Two of these blades make one anticlockwise rotor, seen from above, on a spraying drone. The datum is the blade's own pivot, a vertical 8 mm pin 35 mm from the rotor's axis; the disc is 762 mm across. The pin turns in a brass sleeve fixed in the blade, 9 mm long and 11 mm outside, with a groove 2 mm wide and 10 mm across at mid-length. The hub leaves an 11.2 mm gap, which also holds a 1 mm washer 20 mm across on each side of the blade. A rotor must lift 69 N at about 3,150 rpm and up to 147 N for structural purposes, at no more than 4,500 rpm. The blade swings back by hand for transport and straightens as it spins. It meets rain, sun, pesticide and the odd branch. Volume is 2,000 a year.

A twisted blade in this number calls for injection moulding. I use PA6-GF30, which is tough enough for knocks, and mould it round the brass sleeve; the groove keys it.

The pull at 4,500 rpm, about 2.3 kN by my estimate, decides the root. It is an eye 32 mm across and 9 mm thick, the most that fits between the washers. Solid, it would sink and cool slowly, so both faces are cored to a 4.2 mm web, leaving a 19 mm boss round the sleeve and a 3.5 mm rim. The neck keeps about 115 mm², so the pull alone gives 20 MPa. Bending adds to that, and a spin test must confirm it.

The chord is 54 mm at 80 mm from the pivot and 22 mm at the tip. The angle falls from 18 to 8 degrees, because the outer blade moves faster. Camber is only 3 % of the chord. This keeps the neck near the line of pull, and the soft plastic untwists less.

The part in FreeCAD (millimetres):

```python
"""Blade anticlockwise."""

import math
import FreeCAD as App
import Part
from FreeCAD import Vector

SIDES = (1, -1)
ROTOR_D, PIVOT_Y = 762, 35
ROOT_D = 32
ROOT_T = 9
ROOT_DRAFT = 2
ROOT_WEB, ROOT_RIM, ROOT_BOSS_D, ROOT_CORED = 4.2, 3.5, 19, 5  # both faces are cored to a web, over so many sections
INLAY_D, INLAY_GROOVE_D, INLAY_GROOVE_W = 11, 10, 2  # the sleeve that is moulded into each root
BLADE_L, BLADE_TRAIL, BLADE_CAMBER = ROTOR_D / 2 - PIVOT_Y, 0.9, 0.03  # camber: a share of the chord, low so that the neck lies on the line of pull and the blade keeps its pitch
BLADE_ROWS = [(2, 28, 14, 0, 8, 0), (11, 28, 14, 0, 8, 0), (20, 28, 14, 1, 8, 0), (36, 33, 13.5, 9, 7, 0), (56, 47, 15, 17, 5.6, 0.5), (80, 54, 17, 18, 4.5, 1), (140, 51, 17, 14, 4, 2.5),
              (210, 44, 15, 11, 3.5, 4), (280, 35, 13, 9, 2.9, 6), (322, 29, 11, 8.5, 2.4, 7), (BLADE_L, 22, 7, 8, 2, 7.5)]


def sin(angle):
    return math.sin(math.radians(angle))


def cos(angle):
    return math.cos(math.radians(angle))


def tan(angle):
    return math.tan(math.radians(angle))


def broken(points):
    """An outline of (radius, height); a third number breaks that corner by so much."""
    out = []
    for k, point in enumerate(points):
        here = Vector(*point[:2])
        if len(point) == 2:
            out.append(point)
        else:
            for other in (points[k - 1], points[(k + 1) % len(points)]):
                spot = here + (Vector(*other[:2]) - here).normalize() * point[2]
                out.append((spot.x, spot.y))
    return out


def section(points):
    """The half section of a round piece, for revolving about Z."""
    corners = [Vector(r, 0, z) for r, z in broken(points)]
    return Part.Face(Part.makePolygon(corners + corners[:1]))


INLAY_OUTSIDE = [(INLAY_D / 2, -ROOT_T / 2), (INLAY_D / 2, -INLAY_GROOVE_W / 2), (INLAY_GROOVE_D / 2, -INLAY_GROOVE_W / 2)]
INLAY_OUTSIDE += [(r, -z) for r, z in INLAY_OUTSIDE[::-1]]


def blade_point(row, along, up, hand=1):
    """A point of a blade's section: along the chord from the leading edge, and up from it."""
    x, chord, lead, angle, thick, rise = row
    ahead = lead - along * chord
    return Vector(x, hand * (ahead * cos(angle) - up * sin(angle)), rise + ahead * sin(angle) + up * cos(angle))


def blade_section(row, hand, most=ROOT_T):
    """A cambered aerofoil with a blunt trailing edge; toward the root it loses its camber and fills out to an oval."""
    chord, thick, foil = row[1], row[4], min(row[3] / 5.5, 1)
    camber = BLADE_CAMBER * chord * foil
    stations = [(along, oval + (full - oval) * foil) for along, full, oval in ((0.015, 0.36, 0.36), (0.08, 0.74, 0.74), (0.3, 1, 1), (0.55, 0.88, 1), (0.8, 0.56, 0.8))]
    faces = [[blade_point(row, along, full * (side * min(thick, most) / 2 + camber * min(along / 0.3, 1)), hand) for along, full in stations] for side in SIDES]
    tails = [blade_point(row, 1, side * BLADE_TRAIL / 2, hand) for side in SIDES]
    points = [tails[0], *faces[0][::-1], blade_point(row, 0, 0, hand), *faces[1], tails[1]]
    steps = [1.0, 0.8, 0.55, 0.3, 0.1, 0.035]
    skin = Part.BSplineCurve()
    skin.interpolate(Points=points, Parameters=[*(-s for s in steps), 0.0, *steps[::-1]])
    return Part.Wire([skin.toShape(), Part.makeLine(tails[1], tails[0])])


def rim_arc(centre, start, end):
    """The short arc of the rim's radius between two points."""
    if (start - centre).cross(end - centre).z < 0:
        start, end = end, start
    angles = [math.degrees(math.atan2(p.y - centre.y, p.x - centre.x)) for p in (start, end)]
    return Part.makeCircle(ROOT_RIM, centre, Vector(0, 0, 1), *angles)


def root_pockets(hand):
    """What is cored out of both faces of the root: a boss stays round the sleeve, and a rim that runs on along the neck's edges."""
    rows = BLADE_ROWS[1:ROOT_CORED]
    sides = [[blade_point(row, along, 0, hand) for row in rows] for along in (0.16, 0.8)]
    corners = [Vector(p.x, p.y, 0) for p in (sides[1] + sides[0][::-1])[::hand]]

    # where the neck's edges run into the round of the root
    round_r = ROOT_D / 2 - ROOT_RIM
    centres, on_neck, on_round = [], [], []
    for corner in (corners[0], corners[-1]):
        y = corner.y + math.copysign(ROOT_RIM, corner.y)
        centre = Vector(math.sqrt((round_r + ROOT_RIM) ** 2 - y ** 2), y, 0)
        centres.append(centre)
        on_neck.append(Vector(centre.x, corner.y, 0))
        on_round.append(centre * (round_r / (round_r + ROOT_RIM)))

    # along the neck, with every corner rounded
    path = [on_neck[0], *corners, on_neck[1]]
    outline = [rim_arc(centres[0], on_round[0], on_neck[0])]
    spot = path[0]
    for before, here, after in zip(path, path[1:], path[2:]):
        back, on = (before - here).normalize(), (after - here).normalize()
        spread = (back - on).Length
        reach = ROOT_RIM * (back + on).Length / spread
        centre = here + (back + on).normalize() * (2 * ROOT_RIM / spread)
        start, end = here + back * reach, here + on * reach
        outline += [Part.makeLine(spot, start), rim_arc(centre, start, end)]
        spot = end
    outline.append(Part.makeLine(spot, on_neck[1]))
    outline.append(rim_arc(centres[1], on_neck[1], on_round[1]))
    outline.append(Part.Arc(on_round[1], Vector(-round_r, 0, 0), on_round[0]).toShape())

    face = Part.Face(Part.Wire(outline)).translated(Vector(0, 0, -2 * ROOT_T))
    pockets = face.extrude(Vector(0, 0, 4 * ROOT_T))
    pockets = pockets.cut(Part.makeCylinder(ROOT_BOSS_D / 2, 4 * ROOT_T, Vector(0, 0, -2 * ROOT_T)))
    web = Part.makeLoft([blade_section(row, hand, ROOT_WEB) for row in BLADE_ROWS[:ROOT_CORED + 1]], True, False, False, 8)
    pockets = pockets.cut(web)
    # the seam of the disc is turned to the back, clear of the neck
    disc = Part.makeCylinder(ROOT_D / 2, ROOT_WEB, Vector(0, 0, -ROOT_WEB / 2)).rotated(Vector(0, 0, 0), Vector(0, 0, 1), 180)
    return pockets.cut(disc)


def blade(hand):
    """The pivot is the origin and the span lies along x."""
    piece = Part.makeLoft([blade_section(row, hand) for row in BLADE_ROWS], True, False, False, 8)
    eye = ROOT_D / 2 - ROOT_T / 2 * tan(ROOT_DRAFT)
    root = section([(0, -ROOT_T / 2), (eye, -ROOT_T / 2, 0.5), (ROOT_D / 2, 0), (eye, ROOT_T / 2, 0.5), (0, ROOT_T / 2)])
    piece = piece.fuse(root.revolve(Vector(0, 0, 0), Vector(0, 0, 1), 360))
    piece = piece.cut(root_pockets(hand))
    inlay = section([(0, -ROOT_T / 2), *INLAY_OUTSIDE, (0, ROOT_T / 2)])
    piece = piece.cut(inlay.revolve(Vector(0, 0, 0), Vector(0, 0, 1), 360))
    return piece.removeSplitter()


result = blade(1)
Part.show(result)
```
